For 100,000 toy robots a year we need the piece that carries the right arm's pivot on the torso's flat flank.

Datum: the shoulder's axis where it meets the flank; x forward, y up, heights outward, in mm.

- The flank offers two round sockets, 4.55 wide, at (-4.4, 2) and (0, -9). A hook can catch behind them, 4.7 deep.
- The arm's pin is pushed in from outside on the shoulder's axis. Its collar seats at height 7.4. Its end is 4.5 thick and 6 long, with hooks that catch 4.7 below the seat.
- A gear turns about (-18.5, -0.7): 9.7 in radius at heights 3.3 to 7.3, and 10.2 just above, where a boss on it sweeps out to 11.4.
- The arm's weight turns it about the pin with 0.33 N mm at most; it is lifted once a turn of the gear. A child presses the arm on with about 11 N.
- It clicks on without tools and can be pulled off again.

Two pegs in the two sockets fix the position and stop rotation, so no screw is needed. Each peg is 4.5 mm thick and slit, with a springy tongue and a 0.3 mm hook. ABS suits the tongues, and the piece is injection moulded; a window over each hook lets the mould form its back without a slide.

The plate is 3.5 mm thick and stands 2.9 mm off the flank on 6.8 mm posts round the pegs. A 6.8 mm boss on the shoulder's axis rises to 7.4 mm and holds the pin's socket. Behind the socket the hole runs on, which gives the hooks room to open.

The gear limits the rear end. Its peg is 14.3 mm from the gear's centre, so a 3.6 mm end radius leaves about 1 mm to the teeth. The gear's boss sweeps over that end, 0.9 mm above the plate. Round the lower peg I can afford 4.1 mm.

Both peg bosses are cored from outside, the lower one round a cross of ribs, to avoid sink marks.

The model, in CadQuery:

```python
"""Right bracket."""

from math import atan2, degrees, hypot, radians, tan
import cadquery as cq


def lean(height, angle=1):
    """What a drafted wall loses over its height."""
    return height * tan(radians(angle))


DRAFT, RIB_DRAFT = 1, 0.8
WALL = 1.5
PEG, PEG_LENGTH, FIT = 4.5, 6, 0.05  # a fixed peg is round and slides into its socket
SOCKET = PEG + FIT
SLIT = (-0.1, 0.9)  # from and to, off the peg's axis
CATCH, HOOK, HOOK_LAND, HOOK_WIDTH, HOOK_TIP, HOOK_ROOM = 1.3, 0.3, 0.1, 1.4, 4.2, 5.4
HOOK_WINDOW = (1.6, 2.15, 3.7)  # over a hook that is moulded on end: its width, and from and to off the peg's axis
BORE_LENGTH = PEG_LENGTH - CATCH
LEAD_IN, PEG_CORE = 0.3, 2
BRACKET_PEGS = ((-4.4, 2), (0, -9))  # from the shoulder
BRACKET_HOOKS = (155, 0)  # how far each peg's tongue is turned from the top
FLANK = 17
BRACKET_FACE, BRACKET_THICK, BRACKET_RADIUS, BRACKET_REAR_RADIUS = 23.4, 3.5, 4.1, 3.6
SHOULDER_BOSS = (24.4, 6.8)  # its face and diameter
BRACKET_CUP, BRACKET_CUP_DEPTH, BRACKET_CROSS = 4.8, 4.5, 0.9


def post(diameter, height):
    """A drafted post that hangs from z = 0 and has that diameter at its tip."""
    return cq.Workplane(
        obj=cq.Solid.makeCone(
            diameter / 2, diameter / 2 + lean(height, RIB_DRAFT), height, cq.Vector(0, 0, -height)
        )
    )


def hook_ring(bore):
    """The profile of a hook, all round a peg that hangs from z = 0; its back meets the socket's end at that depth."""
    radius = SOCKET / 2
    return (
        cq.Workplane("XZ", origin=(0, 0, -bore))
        .polyline([
            (0, HOOK),
            (0, -CATCH),
            (HOOK_TIP / 2, -CATCH),
            (radius + HOOK, -HOOK - HOOK_LAND),
            (radius + HOOK, -HOOK),
            (radius - HOOK, HOOK),
        ])
        .close()
        .revolve(360, (0, 0, 0), (0, 1, 0))
    )


def hook(bore):
    """The hook on the +y side of that peg."""
    side = (
        cq.Workplane("XY")
        .box(HOOK_WIDTH, PEG, 2 * PEG_LENGTH, centered=(True, False, False))
        .translate((0, 0, -2 * PEG_LENGTH))
    )
    return hook_ring(bore).intersect(side)


def hook_window(height, bore=BORE_LENGTH):
    """The cutter for the window through which the mould forms the hook's back, up to that height: it leaves no undercut."""
    width, inner, outer = HOOK_WINDOW
    rise = bore + HOOK + height
    spread = 2 * lean(rise, RIB_DRAFT)
    return (
        cq.Workplane("XY", origin=(0, (inner + outer) / 2, -bore - HOOK))
        .rect(width, outer - inner)
        .workplane(offset=rise)
        .rect(width + spread, outer - inner + spread)
        .loft(ruled=True)
        .cut(hook_ring(bore))
    )


def plain_peg(bore):
    """A drafted peg with a tapered tip; it hangs from z = 0."""
    return (
        cq.Workplane("XY")
        .circle(PEG / 2 + lean(bore, RIB_DRAFT))
        .workplane(offset=-bore)
        .circle(PEG / 2)
        .workplane(offset=-CATCH)
        .circle(PEG / 2 - LEAD_IN)
        .loft(ruled=True)
    )


def kit_peg(bore=BORE_LENGTH):
    """The kit's fixed peg, hanging from z = 0: one half is rigid, and the tongue on its +y side carries the hook."""
    length, (near, far) = bore + CATCH, SLIT
    spread = lean(length, RIB_DRAFT)
    slit = (
        cq.Workplane("YZ", origin=(-PEG, 0, 0))
        .polyline([(near, 0), (near - spread, -length), (far + spread, -length), (far, 0)])
        .close()
        .extrude(2 * PEG)
        .edges("|X and >Z")
        .fillet((far - near) / 3)
    )
    return plain_peg(bore).union(hook(bore)).cut(slit)


def kit_socket(room, bore=BORE_LENGTH):
    """The cutter for a fixed peg's socket, down from z = 0: a lead-in, the drafted bore, and room for the hook behind it."""
    mouth = SOCKET + 2 * lean(bore - LEAD_IN, RIB_DRAFT)
    hook_room = cq.Solid.makeCone(
        HOOK_ROOM / 2 + lean(room, RIB_DRAFT), HOOK_ROOM / 2, room, cq.Vector(0, 0, -bore - room)
    )
    return (
        cq.Workplane("XY")
        .circle(mouth / 2 + LEAD_IN)
        .workplane(offset=-LEAD_IN)
        .circle(mouth / 2)
        .workplane(offset=LEAD_IN - bore)
        .circle(SOCKET / 2)
        .loft(ruled=True)
        .union(cq.Workplane(obj=hook_room))
    )


BRACKET_STAND = BRACKET_FACE - BRACKET_THICK - FLANK
BRACKET_SEAT = SHOULDER_BOSS[0] - BRACKET_FACE + BRACKET_THICK
BRACKET_PLACES = [
    cq.Location((x, y, -BRACKET_STAND), (0, 0, turn))
    for (x, y), turn in zip(BRACKET_PEGS, BRACKET_HOOKS)
]


def make_right_bracket():
    """The origin is the shoulder's axis on the plate's inner face."""
    rear, low = BRACKET_PEGS
    stand, seat = BRACKET_STAND, BRACKET_SEAT

    body = (
        cq.Workplane("XY", origin=(0, low[1] / 2, 0))
        .slot2D(2 * BRACKET_RADIUS - low[1], 2 * BRACKET_RADIUS, 90)
        .extrude(BRACKET_THICK, taper=DRAFT)
    )
    rear_arm = (
        cq.Workplane("XY", origin=(rear[0] / 2, rear[1] / 2, 0))
        .slot2D(
            hypot(*rear) + 2 * BRACKET_REAR_RADIUS,
            2 * BRACKET_REAR_RADIUS,
            degrees(atan2(rear[1], rear[0])),
        )
        .extrude(BRACKET_THICK, taper=DRAFT)
    )
    body = body.union(rear_arm)

    for x, y in BRACKET_PEGS:
        body = body.union(post(SHOULDER_BOSS[1], stand).translate((x, y, 0)))
    body = body.union(post(SHOULDER_BOSS[1], BORE_LENGTH - seat))
    body = body.union(cq.Workplane("XY").circle(SHOULDER_BOSS[1] / 2).extrude(seat))

    peg = kit_peg().val()
    window = hook_window(stand + BRACKET_THICK).val()
    for place in BRACKET_PLACES:
        body = body.union(cq.Workplane(obj=peg.moved(place)))
    for place in BRACKET_PLACES:
        body = body.cut(cq.Workplane(obj=window.moved(place)))

    body = body.cut(kit_socket(room=stand + PEG_LENGTH).translate((0, 0, seat)))

    # Both bosses are cored from the outside, the lower one round a cross of ribs
    body = body.cut(
        post(PEG_CORE, BRACKET_THICK + stand - WALL).translate((*rear, BRACKET_THICK))
    )
    cup = (
        cq.Sketch()
        .circle(BRACKET_CUP / 2)
        .rect(BRACKET_CUP, BRACKET_CROSS, mode="s")
        .rect(BRACKET_CROSS, BRACKET_CUP, mode="s")
    )
    return body.cut(
        cq.Workplane("XY", origin=(*low, BRACKET_THICK))
        .placeSketch(cup)
        .extrude(-BRACKET_CUP_DEPTH, taper=DRAFT)
    )


result = make_right_bracket()
```
